Beside each of a contactor's four contact gaps, a holder must keep two steel plates in the path of the arc and let hot gas leave away from the contacts, toward vents at the housing's ends. The plates are 0.8 mm thick, 8.3 wide and 6.8 long. The gap, which breaks 63 A at 250 V AC, lies 1 to 2.5 mm behind the fixed copper strip. The holder stands in a chamber 10.35 mm wide at its floor, which is 11 mm behind the strip. Measured outward from the middle of the moving contact bridge, ribs leave it the room from 11.75 to 19.85 mm; the inner ribs reach to within 3.3 mm of the chamber's centreline. Production takes 800,000 a year.

The holder is a U of two side walls and a back wall, moulded in flame-retardant, glass-filled PA6 because it stands beside the arc. Its grooves and opening all run one way, so a plain core forms them without slides.

The plates are centred 1.3 and 3.1 mm behind the copper strip. One lies level with the gap and the other level with the bridge's tip, so an arc blown outward meets both edges.

The side walls are 1.6 mm thick, with grooves 0.7 mm deep. Each groove narrows from 0.9 to 0.77 mm, so a 0.8 mm plate wedges at the end and stays put during assembly. In the chamber, the inner ribs overlap the plates' edges and keep them in.

A 1.2 mm back wall stops the plates. Two slots through it, 1.6 by 7 mm, let the gas out toward the vents. The edge of one plate crosses them, which leaves 2 × 1.6 × (7 - 0.8) = 20 mm².

The model, in build123d:

```python
"""Arc chute.

x runs from the back to the front and reaches the copper strip at STRIP_X; z runs outward from the middle of the bridge.
"""

from build123d import *

ADD = Mode.ADD
CUT = Mode.SUBTRACT
BOTH = (1, -1)
WALL = 1.2
DRAFT = 0.55
FLOOR = 6.5
COPPER = 2.5
DECK = 20
STRIP_X = DECK - COPPER
CHUTE_Z, CHUTE_W, PLATE_T, PLATE_W, PLATE_X = (11.8, 19.8), 10.2, 0.8, 8.3, (14.4, 16.2)
PLATE_L = CHUTE_Z[1] - CHUTE_Z[0] - WALL


def span(middle, size):
    return middle - size / 2, middle + size / 2


def facing(x, y=0, z=0):
    """The sketch plane at x[0] that looks toward x[1]."""
    return Plane((x[0], y, z), x_dir=(0, 1, 0), z_dir=(x[1] - x[0], 0, 0))


def block(x, y, z, mode=ADD, draft=0):
    """A rib or pocket that narrows from x[0] to x[1]."""
    with BuildSketch(facing(x, sum(y) / 2, sum(z) / 2)) as sketch:
        Rectangle(abs(y[1] - y[0]), abs(z[1] - z[0]))
    return extrude(sketch.sketch, abs(x[1] - x[0]), taper=draft, mode=mode)


middle, height = (FLOOR + STRIP_X) / 2, STRIP_X - FLOOR
with BuildPart() as chute:
    with BuildSketch(Plane((middle, 0, CHUTE_Z[1]), x_dir=(1, 0, 0), z_dir=(0, 0, -1))):
        Rectangle(height, CHUTE_W)
    extrude(amount=CHUTE_Z[1] - CHUTE_Z[0], taper=DRAFT)
    for x, size in [(middle, (height + 1, PLATE_W - 1.3))] + [(x, (PLATE_T + 0.1, PLATE_W + 0.1)) for x in PLATE_X]:
        with BuildSketch(Plane.XY.offset(CHUTE_Z[0])), Locations((x, 0)):
            Rectangle(*size)
        extrude(amount=PLATE_L, taper=DRAFT, mode=CUT)
    for s in BOTH:
        block((FLOOR + 2, STRIP_X - 2), span(s * 2, 1.6), CHUTE_Z, CUT)

result = chute.part
```
